Corner upright for the welded frame of a tote carrier; 600 a year.

Heights are from the ground. It stands on the floor plate at 25 mm and ends under a 5 mm cap whose top is at 297 mm. A 25 mm high rail meets it at the foot, and a 25 mm high cross tube at the head, between 272 and 297 mm. At 100 mm a caster carrier joins it, with a caster whose wheel can stand 103 mm further out along the vehicle. On a twisted floor that caster pushes up with 640 N. Take it that the upright carries the whole moment.

Its centre is 230 mm from the vehicle's middle; a sheet ring slides down outside it, with its inner face at 244.5 mm. All joints are welded shut, and the frame is powder coated and baked afterwards.

From 25 mm to the cap's underside at 292 mm is 267 mm, so this is a plain length of square tube, sawn at both ends. Flat faces let rail, cross tube and caster carrier butt against it without any coping.

The caster's moment is 640 × 103 = 66 N m. A 25 x 25 x 2 mm section has about 1,230 mm³, so it sees 54 MPa, and at most 65 MPa where the wall is drilled: low for S235. With its centre at 230 mm the outer face lies at 242.5 mm, which leaves the ring 2 mm of play for a frame that has pulled in welding.

The one feature is a 6 mm hole in one wall at mid-length. Both ends are welded shut, and the cap's M4 thread is plugged for coating; without the hole, trapped air would push out the plug in the oven.

The part in CadQuery (millimetres):

```python
"""Post. z = 0 is its mid-length, 158.5 above the ground."""

import cadquery as cq

HEIGHT = 300
PLATE_T = 3
SKIRT_T, SKIRT_Z = 2, (20, 112)
VENT_HOLE = 6
TUBE, TUBE_WALL, TUBE_R = 25, 2, 3
BASE_Z, BASE_T = SKIRT_Z[0] + SKIRT_T, 3
BASE_TOP, FRAME_TOP = BASE_Z + BASE_T, HEIGHT - PLATE_T
CAP_T = 5
POST_L = FRAME_TOP - CAP_T - BASE_TOP


def make_tube(length):
    bore = (
        cq.Workplane("XY")
        .box(TUBE - 2 * TUBE_WALL, TUBE - 2 * TUBE_WALL, length)
        .edges("|Z")
        .fillet(TUBE_R - TUBE_WALL)
    )
    return cq.Workplane("XY").box(TUBE, TUBE, length).edges("|Z").fillet(TUBE_R).cut(bore)


blank = make_tube(POST_L)
vent = cq.Workplane("YZ").circle(VENT_HOLE / 2).extrude(TUBE)

result = blank.cut(vent)
```
